At the blind end of a worm's steel housing, a part is needed that pushes on the last bearing until the worm has no end play, and then stays put.

The bearing is 6 x 17 x 6 mm, angular contact. Only its outer ring may be pressed; the inner ring, 10 mm outside, turns with the worm, whose end is flush with the bearing's face. The housing has an M18 x 0.75 female thread that starts at its end, 4 mm from the bearing, and runs 3.5 mm in. Nothing should stand out of the housing, as the table's base is close by.

The worm can push with 740 N. The fitter sets this by hand with a simple tool. 300 a year, lightly greased.

A short threaded disc does it: M18 x 0.75 and 4 mm long, so it ends flush with the housing. The fine pitch moves it only 0.75 mm a turn, which makes the end play easy to feel out.

The pressing face is recessed 0.5 mm inside 14.5 mm diameter. The turning ring and the worm's end run free in that recess, and the outer ring takes the push on a band of about 46 mm². At 740 N that is 16 MPa, light for steel.

It is turned from free-cutting bar, with face and thread in one chucking so that the face meets the ring squarely. After parting off, the back gets a screwdriver slot 1.5 mm wide and 1.2 mm deep. The plug is set rather than tightened, so thread lock keeps it there. Blackening protects the surface.

CAD program (build123d, mm):

```python
"""Bearing plug."""

import math
from collections import namedtuple
from build123d import *

Thread = namedtuple("Thread", "d pitch core clear")
M18_FINE = Thread(18, 0.75, 17.25, 19)
LEAD_IN = 0.5
PLUG_SLOT = (1.5, 1.2)  # width, depth
BEARING_PLUG_L = 4
BEARING_PLUG_RECESS = 0.5
CARRIER_D = 21
CARRIER_RELIEF = (14.5, 1.5)  # the first is the recess's diameter, so that the plug touches the outer ring only; the second is not used here
BEARING_PLUG_PROFILE = [(0, 0), (M18_FINE.d / 2, 0, LEAD_IN), (M18_FINE.d / 2, BEARING_PLUG_L, LEAD_IN), (CARRIER_RELIEF[0] / 2, BEARING_PLUG_L),
                        (CARRIER_RELIEF[0] / 2, BEARING_PLUG_L - BEARING_PLUG_RECESS), (0, BEARING_PLUG_L - BEARING_PLUG_RECESS)]


def chamfered(profile):
    """The points of a profile; a corner (a, b, c) is chamfered by c."""
    points = []
    for k, corner in enumerate(profile):
        if len(corner) == 2:
            points.append(corner)
            continue
        for other in (profile[k - 1], profile[(k + 1) % len(profile)]):
            share = corner[2] / math.dist(corner[:2], other[:2])
            points.append(tuple(a + (b - a) * share for a, b in zip(corner[:2], other)))
    return points


LOW = (Align.CENTER, Align.CENTER, Align.MIN)

with BuildPart() as plug:
    with BuildSketch(Plane.XZ):
        Polygon(*chamfered(BEARING_PLUG_PROFILE), align=None)
    revolve(axis=Axis.Z)
    Box(CARRIER_D, *PLUG_SLOT, align=LOW, mode=Mode.SUBTRACT)

result = plug.part
```
